The suction fan of a cleaning robot blows through eight 6 mm openings, on a 46 mm circle, straight at the closed end of its muffler, 17 mm away; this part has to soften that noise without choking the air, which turns upward there, past a rubber ring that stands 3 mm out from the fan's end, and flows back through a passage 67 mm wide. Five small pads inside the muffler's end stand round a circle of 56.6 mm, and the fan's cable, 2.8 mm thick, leaves through the middle of the end wall. The air is warm and filtered, and 2,000 are needed a year.

Open-cell foam takes in the sound where the jets strike. A flat disc is enough, cut from sheet on a steel-rule die.

It is 59 mm across, so the five pads squeeze its edge by about 1.2 mm each and hold it without glue. That also covers the whole circle of jets.

At 5 mm thick it leaves 12 mm in front of the fan and 9 mm past the rubber ring. Over a width of about 60 mm this is a passage of 540 mm², against 226 mm² in the fan's openings, so the air still turns freely. How much quieter it gets has to be measured.

A 4 mm hole lets the cable through with little gap.

The part in build123d (millimetres):

```python
"""Muffler foam. Open-cell; it lines the muffler's end, which the exhaust strikes."""

import math
from build123d import *

CUT = Mode.SUBTRACT
STANDING = (Align.CENTER, Align.CENTER, Align.MIN)


def rod(d, z0, z1, mode=Mode.ADD, lean=0):
    """A round feature at each current location, d across at z0; it narrows toward z1 by lean degrees a side."""
    end = d - 2 * abs(z1 - z0) * math.tan(math.radians(lean))
    with Locations((0, 0, min(z0, z1))):
        if lean:
            Cone(*((d / 2, end / 2) if z1 > z0 else (end / 2, d / 2)), abs(z1 - z0), align=STANDING, mode=mode)
        else:
            Cylinder(d / 2, abs(z1 - z0), align=STANDING, mode=mode)


FOAM_DISC = (4, 59, 5)

with BuildPart() as foam:
    rod(FOAM_DISC[1], 0, FOAM_DISC[2])
    rod(FOAM_DISC[0], 0, FOAM_DISC[2], CUT)

result = foam.part
```
